A robot's forearm needs closing on both flat sides. The two seats have the same outline: 178 mm long and 78 mm wide, with one square end and one end rounded about the wrist axis.

Take the middle of the square end as datum. M3 threads lie at x 4.5 (y ±25.5), x 104 (y ±35.3) and x 174.3 (y 0).

Under one cover a belt runs between pulleys 25 mm across, at x 43 and x 139, that stand 21 mm above the seat. Under the other are cables, up to 16 mm high. Keep the covers as low as the parts under them allow.

They take knocks and are removed for service. Two a robot, 400 a year for five years.

The threads are symmetrical about the long axis, so one shape fits both sides when turned over. That makes 2,000 pieces from one mould, which pays for injection moulding in ABS.

The belt side sets the height. With a 2.2 mm wall, a cover 24.5 mm high has its ceiling 22.3 mm above the seat, 1.4 mm clear of the pulleys. The cable side has room to spare.

The walls have 1° of draft, and a 10 mm radius along the outer edge softens knocks.

The screws do not run the full height. Each head sits 7 mm above the seat in a notch that opens through the side wall, so an M3 × 12 reaches 5 mm into the frame. The notches are drafted to leave the mould in the same direction as the cover. It is painted.

CAD program (FreeCAD, mm):

```python
"""Forearm cover. The middle of its square end lies at x = 127, y = 0, and the seat at z = 43; the cover rises along +z."""

import math
import FreeCAD as App
import Part
from FreeCAD import Vector

FOREARM_LENGTH = 266  # from the origin to the wrist axis, along x
DRAFT = 1
WALL = 2.2
NOTCH = 6.6
CLEAR = {3: 3.4}


def polar(r, angle, about=(0, 0)):
    return about[0] + r * math.cos(math.radians(angle)), about[1] + r * math.sin(math.radians(angle))


def grid(xs, ys):
    return [(x, y) for x in xs for y in ys]


def both(v, about=0):
    return about - v, about + v


NECK_TO = 127
FORE_R = 39
FORE_SEAT = 43
FORE_FACE = 67.5
J5_AT = (FOREARM_LENGTH, 0)
FORE_REAR_SCREWS, FORE_FRONT_SCREWS = grid((131.5,), both(25.5)), grid((231,), both(35.3)) + [(FOREARM_LENGTH + 35.3, 0)]


def line(a, b, z):
    return Part.LineSegment(Vector(*a, z), Vector(*b, z)).toShape()


def arc(r, start, end, about, z):
    """An arc about a centre, from one angle to another."""
    points = [Vector(*polar(r, angle, about), z) for angle in (start, (start + end) / 2, end)]
    return Part.Arc(*points).toShape()


def slot(at, angle, d, travel, z):
    """A slot at height z that runs from a point along the angle."""
    r, end = d / 2, polar(travel, angle, at)
    return Part.Wire([
        line(polar(r, angle - 90, at), polar(r, angle - 90, end), z),
        arc(r, angle - 90, angle + 90, end, z),
        line(polar(r, angle + 90, end), polar(r, angle + 90, at), z),
        arc(r, angle + 90, angle + 270, at, z),
    ])


def notch(at, angle, d, far, end):
    """A round-ended notch that runs outward from a screw, d wide at z = far and narrowing down to z = end."""
    narrow = 2 * (far - end) * math.tan(math.radians(DRAFT / 2))
    return Part.makeLoft([slot(at, angle, d - narrow, 20, end), slot(at, angle, d, 20, far)], True, True)


def forearm_outline(rear, corner, inset, z):
    """The plan of the forearm at height z, moved inward by the inset."""
    r = FORE_R - inset
    x = rear + inset
    c = corner - inset
    return Part.Wire([
        line((x + c, -r), (FOREARM_LENGTH, -r), z),
        arc(r, -90, 90, J5_AT, z),
        line((FOREARM_LENGTH, r), (x + c, r), z),
        arc(c, 90, 180, (x + c, r - c), z),
        line((x, r - c), (x, c - r), z),
        arc(c, 180, 270, (x + c, c - r), z),
    ])


def pan(inset, start, end, edge):
    """The plan drawn along z from start to end, narrowing by the draft, with the far edge rounded."""
    narrow = (end - start) * math.tan(math.radians(DRAFT))
    solid = Part.makeLoft([
        forearm_outline(NECK_TO, 11, inset, start),
        forearm_outline(NECK_TO, 11, inset + narrow, end),
    ], True, True)
    return solid.makeFillet(edge, [e for e in solid.Edges if abs(e.CenterOfMass.z - end) < 0.01])


FORE_COVER_HEADS = FORE_SEAT + 7


def forearm_cover():
    """A cover with a boss, a notch down to the head and a hole for each of its M3 screws."""
    screws = list(zip(FORE_REAR_SCREWS + FORE_FRONT_SCREWS, (180, 180, -90, 90, 0)))
    far = FORE_FACE + 1
    below = FORE_SEAT - 2
    spread = 2 * (far - FORE_COVER_HEADS) * math.tan(math.radians(DRAFT / 2))

    room = pan(WALL, FORE_SEAT - 1, FORE_FACE - WALL, 10 - WALL)
    for at, angle in screws:
        room = room.cut(notch(at, angle, NOTCH + 3.4 + spread, far, below))

    cover = pan(0, FORE_SEAT, FORE_FACE, 10)
    for at, angle in screws:
        cover = cover.cut(notch(at, angle, NOTCH + spread, far, FORE_COVER_HEADS))
    cover = cover.cut(room)

    r = (CLEAR[3] + 0.4) / 2
    depth = FORE_COVER_HEADS - below
    for at, _ in screws:
        cover = cover.cut(Part.makeCone(r, r - depth * math.tan(math.radians(0.5)), depth, Vector(*at, below)))
    return cover.removeSplitter()


result = forearm_cover()
Part.show(result)
```
